Three slot photosensors have to be set anywhere along an actuator's side, each on a small support. From the wall's face and the machine bed: a slot in the wall, 17 mm up, holds a sliding nut with two M3 threads 20 mm apart. The sensor's seat must be 7 mm up, with its centreline 11 mm out. Each sensor is held by two M3 screws 7 mm apart across the travel, through a tab at one end, and may have to face either way. A strip at the foot of the wall stands 0.5 mm proud up to 3.5 mm, and the support must slide past it. A year's output takes 3,600. A light knock shouldn't move the sensor.

One leg against the wall and one under the sensor make an angle, and stock 18 x 18 x 3 mm steel angle already has that shape. It is sawn to 30 mm, drilled and tapped in a jig, and painted, with no bending tool to pay for.

With the sensor's seat 7 mm up, the 3 mm shelf ends 4 mm above the bed and clears the strip by 0.5 mm. The upright leg has two 3.4 mm holes 20 mm apart for the sliding nut's screws, which also stop the bracket from tilting.

The shelf has four M3 threads, one pair at each end, centred 11 mm from the wall. A sensor can be screwed to either pair, so one bracket serves both directions. The threads use the full 3 mm of steel.

The part in build123d (millimetres):

```python
"""Sensor bracket. Bright square-edged angle with its heel on the x axis; four threads take the sensor either way round."""

from build123d import *

BODY_W = 58
CLEARANCE = {1.6: 1.8, 2.5: 2.9, 3: 3.4, 4: 4.5}  # ISO 273 medium
SLOT_Z = 17
SADDLE_W = 78
FLAG_T = 2
SENSOR_Y = -(SADDLE_W + FLAG_T) / 2
SENSOR_HOLE_PITCH = 7
BRACKET_L, BRACKET_LEG, BRACKET_T, SHELF_Z, BRACKET_HOLES = 30, 18, 3, 7, 20
BRACKET_SCREWS = [(side * BRACKET_HOLES / 2, 0, SLOT_Z - SHELF_Z + BRACKET_T) for side in (-1, 1)]
BRACKET_THREADS = [(side * BRACKET_HOLES / 2, row * SENSOR_HOLE_PITCH / 2 - SENSOR_Y - BODY_W / 2, 0) for side in (-1, 1) for row in (-1, 1)]


def facing(normal, points):
    """Places on a face, z pointing out of it."""
    return [Plane(p, z_dir=normal).location for p in points]


with BuildPart() as bracket:
    with BuildSketch(Plane.YZ):
        Rectangle(BRACKET_LEG, BRACKET_T, align=Align.MIN)
        Rectangle(BRACKET_T, BRACKET_LEG, align=Align.MIN)
    extrude(amount=BRACKET_L / 2, both=True)
    with Locations(facing((0, -1, 0), BRACKET_SCREWS)):
        Hole(CLEARANCE[3] / 2)
    with Locations(BRACKET_THREADS):
        Hole(3 / 2)

result = bracket.part
```
